The light-coloured upper cover of a mower's body lies on the dark shell and frames the opening for dome and console. Datum: ground under the middle of the rear axle; (side, back, up) in mm.

- Outer edge, on the shell's surface: (0, −468, 175), (±131, −405, 190), (±165, −215, 216), (±197, −1, 287), (±100, 119, 274), (0, 123, 271). Within it the shell's ledge lies 3.3 below the surface.
- Opening: (0, −438, 197), (±96, −268, 228), (±80, −17, 264), (0, 54, 272).
- Shell cups, 9.2 wide at the floor and 9.7 at the mouth, with 3.9 holes in their floors at (±113, −402, 178), (±152, −217, 208), (±176, −3, 274), (±88, 102, 253).
- Two magnets, 10 × 5, at (±57, −423), undersides at 174. Sensors below read them when the body is bumped.
- No fastener may show from above.
- Years of full sun; 20,000 a year.

Full sun on a light surface decides the material: ASA holds its colour without paint. A moulding gives the curved skin and all the fixings in one shot.

The wall is 3 mm, which leaves 0.3 mm above the ledge, so the panel rests where it's screwed and doesn't rock on the ledge. A 0.4 mm seam round the edge takes up tolerance between the two mouldings.

Nothing may show on top, so eight bosses, 7 mm thick, reach down into the shell's cups. They have cored pilots of 2.8 mm for 3.5 mm thread-forming screws from below. Two wider bosses end in 10.2 mm pockets, 5 mm deep, where the magnets are glued in flush.

Thick bosses would still betray themselves. At 8 mm the screw bosses would meet the skin 2.6 mm thick round their pilots, and solid for the last 1.7 to 2.8 mm if the pilots stopped short; magnet bosses of 14.4 mm would be 2.7 mm thick. Under a 3 mm wall that leaves a sink mark on top over each. So at the skin the bosses are 7 mm across for the screws and 13 mm for the magnets, with walls of 2.2 and 2 mm, and all are cored right up to it. Each stands in a shallow recess, 1 mm wider all round, that thins the skin to about 2 mm. The thickest spot at any root then stays just under the wall's 3 mm.

Round the opening the skin turns down by 6 mm and in by 2 mm. This lip stiffens the free edge and hides the wall's thickness. Bosses and lip draw straight down. The front tip is flattened by 1.2 mm, so the gate can be trimmed clean.

The model, in CadQuery:

```python
"""Top panel."""

import math
import cadquery as cq

PANEL_WALL = 3
FOOT_Z = 25
RIBS = [
    ((0, -492), (0, -484, 162), 2, (0, -479, 166), (0, -473, 171), (0, -468, 175), (0, -459, 182), (0, -447, 191), (0, -438, 197)),
    ((55, -485), (52, -477, 164), 2, (50, -472, 168), (47, -465, 173), (45, -460, 177), (38, -452, 184), (29, -441, 193), (22, -433, 198)),
    ((108, -465), (103, -456, 170), 2, (98, -451, 174), (93, -444, 179), (88, -438, 182), (75, -432, 189), (58, -424, 197), (45, -417, 202)),
    ((159, -433), (151, -423, 177), 2, (144, -417, 182), (137, -411, 187), (131, -405, 190), (111, -402, 197), (85, -398, 204), (66, -395, 208)),
    ((196, -388), (186, -381, 183), 2, (177, -376, 190), (167, -370, 195), (158, -365, 198), (135, -363, 205), (105, -361, 212), (83, -360, 215)),
    ((211, -330), (201, -328, 184), 4, (188, -324, 192), (175, -320, 199), (162, -316, 204), (141, -317, 211), (115, -317, 219), (94, -316, 222)),
    ((211, -272), (203, -272, 181), 10, (186, -269, 193), (171, -266, 202), (157, -264, 208), (141, -266, 216), (118, -268, 224), (96, -268, 228)),
    ((212, -220), (205, -220, 179), 16, (191, -218, 195), (178, -216, 205), (165, -215, 216), (150, -217, 230), (121, -220, 232), (93, -221, 235)),
    ((220, -179), (214, -179, 183), 14, (203, -177, 198), (195, -175, 210), (186, -174, 223), (164, -175, 256), (120, -178, 239), (89, -181, 242)),
    ((229, -147), (224, -146, 191), 8, (210, -144, 207), (202, -142, 221), (194, -141, 237), (173, -140, 277), (118, -142, 246), (86, -146, 248)),
    ((232, -111), (226, -110, 225), 5, (211, -107, 238), (202, -105, 250), (195, -103, 262), (177, -101, 294), (116, -104, 252), (83, -108, 253)),
    ((232, -61), (226, -60, 256), 4, (212, -58, 265), (203, -56, 276), (195, -55, 285), (177, -54, 302), (114, -57, 258), (81, -62, 259)),
    ((232, 0), (226, 0, 263), 4, (213, 0, 269), (205, 0, 280), (197, -1, 287), (177, -3, 300), (112, -8, 262), (80, -17, 264)),
    ((232, 60), (226, 60, 248), 4, (209, 57, 253), (203, 53, 274), (191, 42, 281), (168, 35, 292), (108, 27, 264), (78, 14, 266)),
    ((232, 111), (226, 110, 211), 4, (204, 108, 220), (199, 100, 271), (172, 71, 280), (149, 63, 285), (101, 48, 265), (72, 31, 268)),
    ((229, 145), (224, 140, 167), 6, (198, 136, 202), (189, 130, 273), (150, 91, 280), (130, 80, 279), (88, 60, 266), (62, 42, 269)),
    ((201, 157), (199, 151, 165), 10, (177, 147, 206), (163, 142, 276), (128, 107, 278), (109, 90, 273), (73, 65, 267), (52, 48, 270)),
    ((150, 160), (149, 154, 165), 10, (136, 151, 205), (124, 147, 268), (100, 119, 274), (84, 96, 270), (56, 69, 268), (39, 51, 271)),
    ((80, 161), (80, 155, 165), 10, (75, 153, 205), (71, 149, 265), (57, 123, 270), (47, 98, 271), (33, 71, 270), (22, 53, 272)),
    ((0, 161), (0, 155, 165), 10, (0, 153, 205), (0, 149, 266), (0, 123, 271), (0, 99, 272), (0, 72, 272), (0, 54, 272)),
]
CREST, VALLEY = 4, 5  # the upper bands of the skin, counted from the foot up
SEAM, LIP_IN, LIP_DOWN = 0.4, 2, 6  # gap round the panel; the bevel of its opening
GATE_FLAT = 1.2  # the panel's tip is flattened where its gate is trimmed
PANEL_SCREWS = [(3, 0.5), (7, 0.45), (12, 0.45), (17, 0.4)]  # rib and place across the crest
MAGNET_SPOT, MAGNET_Z, MAGNET_D, MAGNET_H = (2, 0.5), 174, 10, 5  # bump magnets in the panel


def lean(height, degrees):
    return abs(height) * math.tan(math.radians(degrees))


def peg(x, y, d, root, tip, draft=1.0):
    """A boss or hole at x, y: d across at the height root, narrowing toward the height tip."""
    way = cq.Vector(0, 0, 1 if tip > root else -1)
    return cq.Solid.makeCone(d / 2, d / 2 - lean(tip - root, draft), abs(tip - root), cq.Vector(x, y, root), way)


def beyond(point, normal):
    """A block on the outer side of the plane through a point."""
    return cq.Workplane(cq.Plane(origin=point, normal=normal)).rect(200, 200).extrude(100)


def bands(rib):
    """The six parabolic arcs of one rib, each as start, handle and end."""
    foot, crease, blend, *rest = rib
    foot, crease = cq.Vector(*foot, FOOT_Z), cq.Vector(crease)
    low, high, edge, crest, valley, opening = [cq.Vector(p) for p in rest]
    below = crease + (foot - crease).normalized() * blend
    above = crease + (low - crease).normalized() * min(blend, 0.7 * (low - crease).Length)
    return [(foot, (foot + below) / 2, below), (below, crease, above), (above, low, (low + high) / 2), ((low + high) / 2, high, edge),
            (edge, crest, (crest + valley) / 2), ((crest + valley) / 2, valley, opening)]


ARCS = [bands(rib) for rib in RIBS]


def skin(k, band, t):
    """The point of rib k at t across a band, the outward normal there, and the way up the rib."""
    def point(j):
        a, b, c = ARCS[abs(j) if j < len(ARCS) else j - 2][band]
        p = a * (1 - t) ** 2 + b * (2 * t * (1 - t)) + c * t ** 2
        return p if 0 <= j < len(ARCS) else cq.Vector(-p.x, p.y, p.z)
    a, b, c = ARCS[k][band]
    up = ((b - a) * (1 - t) + (c - b) * t).normalized()
    along = (point(k + 1) - point(k)).normalized() + (point(k) - point(k - 1)).normalized()
    return point(k), along.cross(up).normalized(), up


def ring(band, t, depth=0.0, slide=0.0):
    """One point on each rib: at t across a band, sunk by depth and slid up the rib."""
    return [p - normal * depth + up * slide for p, normal, up in (skin(k, band, t) for k in range(len(RIBS)))]


def strip(band, depth=0.0, count=5):
    return [ring(band, i / (count - 1), depth) for i in range(count)]


def shifted(points, out=0.0, up=0.0):
    """A ring moved outward in plan, and up."""
    ends = [cq.Vector(-points[1].x, points[1].y, 0), *points, cq.Vector(-points[-2].x, points[-2].y, 0)]
    ways = [cq.Vector(b.y - a.y, a.x - b.x, 0).normalized() for a, b in zip(ends, ends[2:])]
    return [p + way * out + cq.Vector(0, 0, up) for p, way in zip(points, ways)]


def sewn(strips):
    """The solid whose left half is lofted through strips of rings; the strips join end to end."""
    def curve(points):
        tangents = [cq.Vector(points[1].x, 0, 0), cq.Vector(-points[-2].x, 0, 0)]
        edge = cq.Edge.makeSpline(points, tangents, parameters=list(range(len(points))), scale=False)
        return cq.Wire.assembleEdges([edge])

    links = [[a[-1], b[0]] for a, b in zip(strips, strips[1:] + strips[:1]) if (a[-1][1] - b[0][1]).Length > 1e-6]
    half = [face for rings in strips + links for face in cq.Solid.makeLoft([curve(r) for r in rings], len(rings) == 2).Faces()]
    faces = half + [face.mirror("YZ") for face in half]
    # If the solid comes out inside out, its faces are sewn again in another order.
    orders = (faces[i:] + faces[:i] for i in range(len(faces)))
    solids = (cq.Solid.makeSolid(cq.Shell.makeShell(row)) for row in orders)
    return next(solid for solid in solids if solid.Volume() > 0).fix()


def spots(places, band=CREST):
    """Points and normals on both sides, for places given as rib and share of the band."""
    found = [skin(k, band, t)[:2] for k, t in places]
    return [(cq.Vector(side * round(p.x), round(p.y), p.z), cq.Vector(side * n.x, n.y, n.z)) for p, n in found for side in (1, -1)]


PANEL_SEATS = [(p.x, p.y, round(p.z) - 18) for p, _ in spots(PANEL_SCREWS)]
MAGNET_AT = [(p.x, p.y) for p, _ in spots([MAGNET_SPOT], VALLEY)]


def panel_strips(depth):
    crest, valley = strip(CREST, depth, count=6), strip(VALLEY, depth)
    crest[0] = ring(CREST, 0, depth, SEAM + depth / 3)
    if depth:
        valley[-1] = shifted(ring(VALLEY, 1), 1.4, -depth)
    return [crest, valley]


top, under = panel_strips(0), panel_strips(PANEL_WALL)
lip = [shifted(top[1][-1], -LIP_IN, -LIP_DOWN), shifted(top[1][-1], 0.4, -LIP_DOWN)]
body = sewn([*top, lip, *(s[::-1] for s in under[::-1])])

gate = top[0][0][0] + cq.Vector(0, GATE_FLAT, 0)
panel = cq.Workplane(obj=body).cut(cq.Workplane("XZ", origin=gate.toTuple()).rect(100, 100).extrude(50))

# Foot, width and core of each boss; the screws' pilots are 2.8 across at half depth.
feet = [(seat[2], 7.2, 2.95) for seat in PANEL_SEATS] + [(MAGNET_Z, MAGNET_D + 3.2, MAGNET_D - 0.6)] * 2
for (p, normal), (foot, d, core) in zip(spots(PANEL_SCREWS) + spots([MAGNET_SPOT], VALLEY), feet):
    boss = (
        cq.Workplane(obj=peg(p.x, p.y, d, p.z + 8, foot, 0.6))
        .cut(cq.Workplane(obj=peg(p.x, p.y, core, foot, p.z + 8, 0.6)))
        .cut(beyond(p - normal * 2, normal))
    )
    # thins the skin at the boss's root, against sink marks
    recess = cq.Workplane(obj=peg(p.x, p.y, d + 2, foot, p.z + 8, 0.6)).cut(beyond(p - normal * 2.2, normal))
    panel = panel.cut(recess).union(boss)

magnets = (
    cq.Workplane("XY", origin=(0, 0, MAGNET_Z - 1))
    .pushPoints(MAGNET_AT)
    .circle((MAGNET_D + 0.2) / 2)
    .extrude(MAGNET_H + 1)
)

result = panel.cut(magnets)
```
